The right-hand side of a cargo robot's tray rests along this rail. Datum: the centre of the front cross tube's end face; x to the rear, y outboard, z up.

- Five 30 mm square cross tubes are welded to its inner side, y = 0, at x = 0, 200, 570, 820 and 975. Risers from the chassis carry the first four; the last hangs on this rail and its twin on the left.
- The tray's floor lies on it at z = 15. M5 screws with 9.5 mm heads go up into the tray from inside the rail, at x = 120, 400, 640 and 860, y = 15.
- A small switch plate lies against its outer side, y = 30, with one M5 screw at x = 355, z = 0.
- Worst load: 1,500 N down between two cross tubes, at a kerb.
- Rain; ends must take plugs.
- 30 a year.

The widest gap between cross tubes is 370 mm. There 1,500 N gives nearly 140 N m. A 30 mm square S235 tube with 1.2 mm walls carries this at about 160 MPa where the screw holes weaken it, against a yield of 235. The rear end is worse: behind the last riser, at x = 820, the rail overhangs by 155 mm to the rear cross tube. If the left rail takes no share, 1,500 N there gives 233 N m at x = 820 and 173 N m at the screw hole at x = 860, about 195 MPa at both. That still holds, with a margin of 1.2. The tube also matches the cross tubes in height, so the tray lies flat on both.

The tube is sawn to 1,005 mm, which brings its ends flush with the outer faces of the first and last cross tubes. They stay open for plugs.

The tray's screws bear inside the top wall, through 5.5 mm holes. An 11 mm hole under each, in the bottom wall, passes the head and the key, so the tray is fastened from below with no screw showing. The switch plate's screw has no reachable back, so the outer wall has a countersunk 7 mm hole for a flush rivet nut.

The model, in build123d:

```python
"""Upper rail right. The brief's datum lies at (-500, 275, 375) here; the axes point the same ways."""

from functools import cache
from build123d import *

DOWN = (0, 0, -1)
RIGHT = (0, 1, 0)
SIDES = (-1, 1)
CUT = Mode.SUBTRACT
HANGING = (Align.CENTER, Align.CENTER, Align.MAX)
CLEAR = {3: 3.4, 4: 4.5, 5: 5.5, 6: 6.6, 8: 9}
RIVET_NUT = (7, 8, 12)  # M5 flush rivet nut: hole, head and length
TUBE = 30
TUBE_WALL = 1.2
TUBE_R = 3
UPPER_Y, UPPER_Z, UPPER_X = 290, 375, (-515, 490)
SHEET = 1.5
FLOOR_Z = UPPER_Z + TUBE / 2
TAB_X = -145


def seats(way, points):
    """Where screws bear: planes whose z points out of the work, toward the head."""
    return [Plane(point, z_dir=way) for point in points]


def sunk(planes, depth):
    return [plane.offset(-depth) for plane in planes]


def holes(planes, d, depth=SHEET, under=0):
    with Locations(*sunk(planes, under)):
        Cylinder(d / 2, depth, align=HANGING, mode=CUT)


def on_side(planes, side):
    return [plane for plane in planes if plane.origin.Y * side > 0]


TAB_BOLT, BUTTON_SEAT = (seats(RIGHT, [(TAB_X, UPPER_Y + TUBE / 2 + SHEET, z)]) for z in (UPPER_Z, 340))
TRAY_BOLTS = seats(DOWN, [(x, s * UPPER_Y, FLOOR_Z - TUBE_WALL) for s in SIDES for x in (-380, -100, 140, 360)])
KEY_HOLES, KEY_HOLE = sunk(TRAY_BOLTS, TUBE_WALL - TUBE), 11  # let a key through the rail's underside


def tube(size, wall, start, end, plane, width=None):
    width = width or size
    with BuildSketch(plane.offset(start)) as section:
        RectangleRounded(width, size, TUBE_R)
        RectangleRounded(width - 2 * wall, size - 2 * wall, TUBE_R - wall, mode=CUT)
    extrude(section.sketch, end - start)


def rivet_holes(planes, wall):
    with Locations(*planes):
        CounterSinkHole(RIVET_NUT[0] / 2, RIVET_NUT[1] / 2, wall, 90)


def upper_rail(side):
    with BuildPart() as part:
        tube(TUBE, TUBE_WALL, *UPPER_X, Plane.YZ.shift_origin((0, side * UPPER_Y, UPPER_Z)))
        holes(on_side(TRAY_BOLTS, side), CLEAR[5], TUBE_WALL)
        holes(on_side(KEY_HOLES, side), KEY_HOLE, TUBE_WALL)
        if side > 0:
            rivet_holes(sunk(TAB_BOLT, SHEET), TUBE_WALL)
    return part.part


@cache
def make_upper_rail_right():
    return upper_rail(1)


result = make_upper_rail_right()
```
